- Five a year, used indoors.
- Purpose: holds a servo lying crosswise on the upper arm of a small robot, so that its output rolls the forearm.
- Datum: on the face towards the link below, at the centre of that link's 8.2 hole; z along the arm, x parallel to the output axis, mm.
- Link below: web 2 thick, 24 wide in y, with an 8.2 centre hole and eight 2.2 holes, 45° apart, on a 16 circle; screws come from its side.
- Servo: output axis at y −18, z 32.25; underside at z 18; end faces at x ±17. Both faces have M2.5 threads at y 14, z 21.25 and 43.25, at the bottom of recesses 4.7 across and 2.5 deep.
- Forearm: turns on the output at x 19; anything reaching up to 0.2 past that plane must stay 22 clear of the output axis, and anything reaching further 25.
- Loads: 4.1 N·m about the output axis; 3.5 N·m at the lower face when the pen catches.

The usable threads are all at the servo's far end, 32 mm from its output. Two legs reach up to them there and nowhere else. I make the bracket from 2 mm 5052-H32, lasered and bent, 34.3 mm inside so that the screws pull the legs onto the 34 mm case.

The front leg's outer face lies at 19.15 mm, just past the plane in which the forearm turns. Its edge therefore slopes from a low corner on the output's side to an ear 8 mm wide, and stays 23 mm from the roll axis.

A tab 16 mm wide, bent up to 18 mm, carries the servo's underside near its output. The leg holes are drilled from that seat, so the bends do not shift the axis.

At stall the four screws, 11 mm from the middle of their pattern in height, share 4.1 / (4 × 0.011) = 93 N each, which M2.5 steel takes easily. Friction holds only 530 × 0.15 = 80 N of it, so a full stall can shift the servo slightly in the clearance holes. The web has four M2 threads and two 2 mm pin holes for the link below.

The part in FreeCAD (millimetres):

```python
"""Side bracket."""

import math
import FreeCAD as App
import Part
from FreeCAD import Vector

SERVO_W = 28.5
SERVO_D = 34
CORNER_PITCH = 22
CORNER_ROWS = (8, -32)
HORN_PCD = 16
M2 = 2
M2_5_CLEAR = 2.7
PILOT_D = 8.2
SHEET, BEND_R, BRACKET_W = 2, 2, 24
FORK_PLAY = 0.3
SIDE_GAP, ROLL_OFFSET, SIDE_EAR, SIDE_LOW, SIDE_KNEE, SIDE_CORNER = 18, -18, 4, 9.5, 20, 2
SIDE_AXIS_Z = SIDE_GAP + SERVO_W / 2
SIDE_HOLE_Y = ROLL_OFFSET - CORNER_ROWS[1]
TAB_W, TAB_FLAT = 16, 0.5
SCREW_ANGLES = (45, 135, 225, 315)
DOWEL_ANGLES = (90, 270)
DOWEL_D = 2
TOL = 0.01


def on_horn(angles):
    """Places on the bolt circle shared with the link below."""
    return [(HORN_PCD / 2 * math.cos(math.radians(a)), HORN_PCD / 2 * math.sin(math.radians(a))) for a in angles]


def channel(inside, height, length):
    """A bracket's bent channel, centred along y."""
    outer = Part.makeBox(inside + 2 * SHEET, length, height, Vector(-inside / 2 - SHEET, -length / 2, 0))
    outer = outer.makeFillet(BEND_R + SHEET, [e for e in outer.Edges
                                              if e.CenterOfMass.z < TOL and abs(e.CenterOfMass.x) > TOL])
    inner = Part.makeBox(inside, length, height, Vector(-inside / 2, -length / 2, SHEET))
    inner = inner.makeFillet(BEND_R, [e for e in inner.Edges
                                      if e.CenterOfMass.z < SHEET + TOL and abs(e.CenterOfMass.x) > TOL])
    return outer.cut(inner)


def seat_tab(height):
    """A tab that is bent up from the web's -y edge."""
    y_in = -BRACKET_W / 2 - TAB_FLAT - BEND_R
    y_out = y_in - SHEET
    outer = Part.makeBox(TAB_W, TAB_FLAT + BEND_R + SHEET, height, Vector(-TAB_W / 2, y_out, 0))
    outer = outer.makeFillet(BEND_R + SHEET, [e for e in outer.Edges
                                              if e.CenterOfMass.distanceToPoint(Vector(0, y_out, 0)) < TOL])
    inner = Part.makeBox(TAB_W, BRACKET_W, height, Vector(-TAB_W / 2, y_in, SHEET))
    inner = inner.makeFillet(BEND_R, [e for e in inner.Edges
                                      if e.CenterOfMass.distanceToPoint(Vector(0, y_in, SHEET)) < TOL])
    return outer.cut(inner)


SIDE_TOP = SIDE_AXIS_Z + CORNER_PITCH / 2 + SIDE_EAR
SIDE_FLANGE = [(SIDE_HOLE_Y + SIDE_EAR, 0), (SIDE_HOLE_Y + SIDE_EAR, SIDE_TOP), (SIDE_HOLE_Y - SIDE_EAR, SIDE_TOP),
               (SIDE_HOLE_Y - SIDE_EAR, SIDE_KNEE), (-BRACKET_W / 2, SIDE_LOW), (-BRACKET_W / 2, 0)]

bracket = channel(SERVO_D + FORK_PLAY, SIDE_TOP, 2 * (SIDE_HOLE_Y + SIDE_EAR))

width = SERVO_D + FORK_PLAY + 2 * SHEET
points = [Vector(-width / 2, y, z) for y, z in SIDE_FLANGE]
flange = Part.Face(Part.makePolygon(points + points[:1])).extrude(Vector(width, 0, 0))
flange = flange.makeFillet(SIDE_CORNER, [e for e in flange.Edges
                                         if abs(e.CenterOfMass.x) < TOL and e.CenterOfMass.z > SHEET])
flange = flange.cut([Part.makeCylinder(M2_5_CLEAR / 2, width, Vector(-width / 2, SIDE_HOLE_Y, z), Vector(1, 0, 0))
                     for z in (SIDE_AXIS_Z - CORNER_PITCH / 2, SIDE_AXIS_Z + CORNER_PITCH / 2)])

bracket = bracket.common(flange)
bracket = bracket.fuse(seat_tab(SIDE_GAP)).removeSplitter()

holes = [Part.makeCylinder(PILOT_D / 2, 3 * SHEET, Vector(0, 0, -SHEET))]
for x, y in on_horn(SCREW_ANGLES):
    holes.append(Part.makeCylinder(M2 / 2, 3 * SHEET, Vector(x, y, -SHEET)))
for x, y in on_horn(DOWEL_ANGLES):
    holes.append(Part.makeCylinder(DOWEL_D / 2, 3 * SHEET, Vector(x, y, -SHEET)))

result = bracket.cut(holes)
Part.show(result)
```
